The moving carriage of a gripper jaw; it holds an exchangeable finger. Origin: middle of its length, at the height of the ball centres; x outward, mm.
- Balls: 3 diameter, a row 16.8 long at each side, y ±6.25, rolling 1.75 each way along the jaw. They come in from the outer end.
- Guide: channel 13 wide, floor at −2.6, top at +2.4. A window 6.6 wide in the floor spans x −14 to +2 at mid-stroke.
- Gripper body: begins under the guide, at height −6.6; there the lug and the lever run in a slot 5.4 wide.
- Lever: round tip 3.97, 5 thick, at x −6, height −9.6 to −10.2. It pushes with 92 N either way.
- Finger: slot 12 wide, 3 deep; M5 screw at x +3.5; pin with a 3 shank, 4 long, at x −4.5.
- Each end takes a ball stop with two M1.6 screws, y ±2.75, height +2.3.
- The grip force of 92 N acts 60 above the finger's seat.
- Play-free, in coolant mist; grinding wheels of 3 mm or more.
- 1,500 per year.

Ball grooves and the lever's fork both wear, so the jaw is 420 stainless: milled on six sides, vacuum hardened, then ground on top, sides, fork and grooves. The pin hole is 3 mm, too small for a 3 mm wheel to work in, so it is finished after hardening with a carbide reamer.

The length is 21 mm: a 16.8 mm row, 3.5 mm of rolling and 0.7 mm to spare. The top stands at +5.9, so a finger with its 3 mm slot clears the guide by 0.5 mm. The grooves are arcs of 1.56 mm radius that bear at 45°, with a lead-in at the outer end where the balls enter.

A lug 7 × 5 mm reaches down through the window and ends in a 4 mm fork. The ground flanks run 1 mm past the tip's middle, so the tip never meets the round root. Each prong is 1.5 mm thick, and 1.6 mm where it is stressed most, just inside the round root: 92 × 2.3 / 2.2 mm³ ≈ 96 MPa at the end of the lever's swing.

The M5 thread goes right through, so the finger's screw must reach less than 8.3 mm into the jaw.

CAD program (FreeCAD, mm):

```python
"""Jaw. Ball carriage with the finger face on top and a forked lug below; x points outward."""

import FreeCAD as App
import Part
from FreeCAD import Vector
from math import cos, radians, sin, sqrt, tan

EDGE = 0.3  # broken edges
LEAD = 0.5  # lead-in chamfers
LEVER_T = 5
TIP_D = 4
ROOT_FILLET = 0.5
JAW_L, JAW_W, JAW_TOP, JAW_UNDER = 21, 12, 5.9, -2.4
JAW_MARK_Y, JAW_MARK_W = -3.4, 0.4  # groove on the reference side
FINGER_THREAD = 5
FINGER_SINK_D = 5.3
FINGER_X = 3.5
PIN_X = -4.5
SHANK_D = 3
SHANK_HOLE = 5
LUG_X, LUG_L, LUG_END, FORK_H = -6, 7, -11.2, -8.6  # forked lug; its ground flanks run 1 past the middle of the lever's tip
TRACK_W, TRACK_Y = 3, 6.25
FLANK_R = 0.52 * TRACK_W
TRACK_MOUTH = 3.5  # lead-in at the outer end of the jaw
END_SCREW_Y = 2.75
END_SCREW_H = 2.3
END_THREAD = 1.6
END_DRILL, END_TAPPED, END_DRILLED = 1.25, 3.1, 3.65


def polar(r, angle):
    """The point r out along the angle, in the YZ plane."""
    a = radians(angle)
    return Vector(0, r * cos(a), r * sin(a))


def half_section(*corners):
    """Half of a turned section, from (diameter, height) corners."""
    points = [Vector(d / 2, 0, z) for d, z in corners]
    return Part.Face(Part.makePolygon(points + points[:1]))


def blind_hole(d, depth, drill=None, drilled=None):
    """Corners of a hole that goes down from height 0 and ends in a 118 degree point; tapped, if it has a drill."""
    drill, drilled = drill or d, drilled or depth
    point = drill / 2 / tan(radians(59))
    step = [(drill, -depth), (drill, -drilled)] if drilled > depth else []
    return [(0, 0), (d, 0), (d, -depth), *step, (0, -drilled - point)]


def drilled(*corners):
    """The metal that a drill or tap takes out."""
    return half_section(*corners).revolve(Vector(0, 0, 0), Vector(0, 0, 1), 360)


def track_outline():
    """The way of one row of balls: two flanks in the guide, and two in the jaw."""
    shift = (FLANK_R - TRACK_W / 2) / sqrt(2)
    corner = sqrt(FLANK_R**2 - shift**2) - shift  # where two flanks meet
    flanks = [
        Part.Arc(polar(corner, angle - 45), polar(TRACK_W / 2, angle), polar(corner, angle + 45)).toShape()
        for angle in range(45, 360, 90)
    ]
    return Part.Face(Part.Wire(flanks))


def jaw_ends():
    """Where the outer and the inner ball stop lie on a jaw."""
    return [
        App.Placement(
            Vector(way * JAW_L / 2, 0, 0),
            App.Rotation(Vector(0, way, 0), Vector(0, 0, 1), Vector(way, 0, 0), "ZXY"),
        )
        for way in (1, -1)
    ]


def end_screw_places():
    return [Vector(side * END_SCREW_Y, END_SCREW_H, 0) for side in (1, -1)]


track = track_outline()
end_thread = drilled(*blind_hole(END_THREAD, END_TAPPED, END_DRILL, END_DRILLED))
pin_hole = drilled(*blind_hole(SHANK_D, SHANK_HOLE))

jaw = Part.makeBox(JAW_L, JAW_W, JAW_TOP - JAW_UNDER, Vector(-JAW_L / 2, -JAW_W / 2, JAW_UNDER))
top_edges = [
    e for e in jaw.Edges
    if abs(e.CenterOfMass.z - JAW_TOP) < 1e-4 and abs(e.Length - JAW_L) < 1e-4
]
jaw = jaw.makeChamfer(LEAD, top_edges)

# lug
lug = Part.makeBox(LUG_L, LEVER_T, JAW_UNDER - LUG_END, Vector(LUG_X - LUG_L / 2, -LEVER_T / 2, LUG_END))
jaw = jaw.fuse(lug).removeSplitter()
root_edges = [
    e for e in jaw.Edges
    if abs(e.CenterOfMass.z - JAW_UNDER) < 1e-4 and abs(e.CenterOfMass.x - LUG_X) < LUG_L / 2 + 0.01
]
jaw = jaw.makeFillet(ROOT_FILLET, root_edges)

# fork
tip_r = TIP_D / 2
mouth = Part.makePolygon([
    Vector(LUG_X + tip_r, -LEVER_T, FORK_H),
    Vector(LUG_X + tip_r, -LEVER_T, LUG_END + EDGE),
    Vector(LUG_X + tip_r + EDGE, -LEVER_T, LUG_END),
    Vector(LUG_X - tip_r - EDGE, -LEVER_T, LUG_END),
    Vector(LUG_X - tip_r, -LEVER_T, LUG_END + EDGE),
    Vector(LUG_X - tip_r, -LEVER_T, FORK_H),
])
root = Part.Arc(
    Vector(LUG_X - tip_r, -LEVER_T, FORK_H),
    Vector(LUG_X, -LEVER_T, FORK_H + tip_r),
    Vector(LUG_X + tip_r, -LEVER_T, FORK_H),
).toShape()
fork = Part.Face(Part.Wire(mouth.Edges + [root])).extrude(Vector(0, 2 * LEVER_T, 0))
jaw = jaw.cut(fork)

# ball grooves and reference mark
for side in (1, -1):
    groove = track.translated(Vector(-JAW_L, side * TRACK_Y, 0)).extrude(Vector(2 * JAW_L, 0, 0))
    jaw = jaw.cut(groove)
mark_corners = [
    Vector(-JAW_L, JAW_MARK_Y, JAW_TOP) + polar(JAW_MARK_W / 2, angle) for angle in (0, 90, 180, 270)
]
mark = Part.Face(Part.makePolygon(mark_corners + mark_corners[:1]))
jaw = jaw.cut(mark.extrude(Vector(2 * JAW_L, 0, 0)))

# lead-ins for the balls, which are fed from the outer end
for side in (1, -1):
    jaw = jaw.cut(Part.makeCone(
        TRACK_MOUTH / 2, TRACK_MOUTH / 2 - LEAD, LEAD,
        Vector(JAW_L / 2, side * TRACK_Y, 0), Vector(-1, 0, 0),
    ))

# finger face
down = Vector(0, 0, -1)
finger = Vector(FINGER_X, 0, JAW_TOP)
jaw = jaw.cut(Part.makeCylinder(FINGER_THREAD / 2, JAW_TOP - JAW_UNDER, finger, down))
jaw = jaw.cut(Part.makeCone(
    FINGER_SINK_D / 2, FINGER_THREAD / 2, (FINGER_SINK_D - FINGER_THREAD) / 2, finger, down,
))
pin = Vector(PIN_X, 0, JAW_TOP)
jaw = jaw.cut(pin_hole.translated(pin))
jaw = jaw.cut(Part.makeCone(SHANK_D / 2 + EDGE, SHANK_D / 2, EDGE, pin, down))

for end in jaw_ends():
    for place in end_screw_places():
        screw = end * App.Placement(place, App.Rotation())
        jaw = jaw.cut(end_thread.transformed(screw.toMatrix()))

result = jaw.removeSplitter()
Part.show(result)
```
